A Hall sensor reads a servo's output angle from a small magnet on the shaft's inner end. This part carries the magnet.

Measure from the shoulder on the shaft, towards the sensor. A tail of 2.5 mm diameter runs from there to 3.0 mm, with a 0.3 chamfer at its end. The magnet is a disc of 3 x 2 mm, magnetised across its diameter, and its face must lie at 5.3 mm. For repairs the shaft is drawn out through its bearing with this part still on it; the bearing's bore is 4 mm.

The shaft turns at no more than 85 rpm and nothing loads the part, but any slip shows as a false angle. 3,000 needed each year.

The part must leave the magnet's field alone, so it is brass, turned from C360 bar.

It is a sleeve with two bores. The long one, 2.48, presses on the tail by 0.02 until the sleeve's end meets the shaft's shoulder. That stop sets the magnet's distance, so the length is exactly 5.3. The grip is 2.7 mm long, without the tail's chamfer, and has no torque to carry except the magnet's own.

The other bore is a pocket, 3.05 across and 2 deep, in which the magnet is bonded flush. Its step seats the magnet square, 0.3 mm clear of the tail's end.

Outside it is 3.9, which passes the 4 mm bearing and leaves a wall of 0.42 round the magnet. Both outer edges are chamfered 0.15, so they don't catch on the bearing.

CAD program (OpenSCAD, mm):

```openscad
// Magnet cup.
//
// z = 0 is the end towards the sensor, flush with the magnet's face; the end on the shaft's shoulder is at z = 5.3.
// SHAFT_STEP_Z and MAGNET_Z are levels in the servo, and only their difference counts here.

$fn = 96;

SMALL_EDGE = 0.15;  // chamfer of both outer edges
PRESS = 0.02;
INNER_BEARING_BORE = 4;
SHAFT_TAIL_D = 2.5;
SHAFT_STEP_Z = 0.8;
MAGNET_D = 3;
MAGNET_T = 2;
MAGNET_Z = -4.5;
GLUE_GAP = 0.05;
MAGNET_CUP_D = INNER_BEARING_BORE - 0.1;  // passes the shaft's bearing when the shaft is drawn out

// A half section, [diameter, z] point by point, to revolve about z.
module turned(points) {
    rotate_extrude()
        polygon([for (p = points) [p[0] / 2, p[1]]]);
}

length = SHAFT_STEP_Z - MAGNET_Z;
grip = SHAFT_TAIL_D - PRESS;
pocket = MAGNET_D + GLUE_GAP;

turned([
    [pocket, 0],
    [MAGNET_CUP_D - 2 * SMALL_EDGE, 0],
    [MAGNET_CUP_D, SMALL_EDGE],
    [MAGNET_CUP_D, length - SMALL_EDGE],
    [MAGNET_CUP_D - 2 * SMALL_EDGE, length],
    [grip, length],
    [grip, MAGNET_T],
    [pocket, MAGNET_T]
]);
```
